- The sensing spring of a 0 to 10 bar gauge: air inside must move its closed end in proportion to pressure, and it must return to zero by itself.
- Origin: dial centre, seen from the front; x right, y up.
- Fixed end: held airtight in a socket slot 5.7 × 1.6 mm and 3 mm deep, open to the left, bottom at x -4, y -11.9. Air enters there through a 1.2 mm hole.
- Moving end: held airtight in a 4 mm pin at (14.5, -2.5), whose slot is the same size, 2.5 mm deep and open upward.
- Movement: at 10 bar the pin must travel about 2.6 mm, up and slightly outward. The linkage can correct the span by about a tenth, and stops the travel at 11.4 bar.
- Case: 36.4 mm inside, 8.5 mm deep from its back wall to the movement's plate. Both slots have their long side along this depth, centred 3.9 mm from the wall.
- Oily air, 0 to 50 °C.
- 50,000 a year.

A flattened tube bent into an arc uncurls under pressure, and the longer the arc, the further its end moves. I bend it through 225° at a radius of 14.5 mm. Its outer edge is then at 15.25 mm, almost 3 mm from the case. The 4 mm pin on its end reaches further out, to 16.7 mm, and leaves 1.5 mm for the outward part of the travel, which takes about 1 mm up to the linkage's stop.

The section is 5.6 × 1.5 mm with a 0.15 mm wall. The thin wall and flat shape let 10 bar move the end. The 2.6 mm of travel must be confirmed by calibration, with the linkage taking up the spread.

The socket's slot lies inside the arc's circle. A short straight and a 45° bend of 5.5 mm radius lead the tube out to it. The outer fibres stretch by 0.75 / 5.5 = 14% there, which soft phosphor bronze can take. A 3 mm straight tail enters the pin's slot squarely.

Phosphor bronze springs back well and takes soft solder at both ends. After bending, the tube is stress-relieved, so that zero doesn't drift.

The model, in OpenSCAD:

```openscad
// Bourdon tube.

$fn = 192;

TUBE_R = 14.5;
TUBE_W = 1.5;
TUBE_H = 5.6;
TUBE_WALL = 0.15;
ROOT_R = 5.5;
ROOT_ANGLE = 45;
ROOT_X = -4;
TUBE_ARC = 225;
TUBE_TAIL = 3;

eps = 0.01;

function radial(r, angle) = [r * cos(angle), r * sin(angle)];

ROOT_CENTRE = radial(TUBE_R - ROOT_R, 270 - ROOT_ANGLE);
ROOT_Y = ROOT_CENTRE.y - ROOT_R;

module rounded_section() {
    r = TUBE_W / 2 - 0.02;
    offset(r = r, $fn = 48)
        square([TUBE_W - 2 * r, TUBE_H - 2 * r], center = true);
}

module section() {
    difference() {
        rounded_section();
        offset(delta = -TUBE_WALL) rounded_section();
    }
}

// A flattened tube that pressure uncurls
module tube() {
    // root
    translate([ROOT_CENTRE.x - eps, ROOT_Y, 0])
        rotate([90, 0, 90])
            linear_extrude(height = ROOT_X - ROOT_CENTRE.x + eps)
                section();

    // bend, run slightly into the arc
    overlap = eps / ROOT_R * 180 / PI;
    translate([ROOT_CENTRE.x, ROOT_CENTRE.y, 0])
        rotate([0, 0, 270 - ROOT_ANGLE - overlap])
            rotate_extrude(angle = ROOT_ANGLE + overlap)
                translate([ROOT_R, 0]) section();

    // arc
    rotate_extrude(angle = TUBE_ARC)
        translate([TUBE_R, 0]) section();

    // tail
    translate([TUBE_R, eps, 0])
        rotate([90, 0, 0])
            linear_extrude(height = TUBE_TAIL + eps)
                section();
}

tube();
```
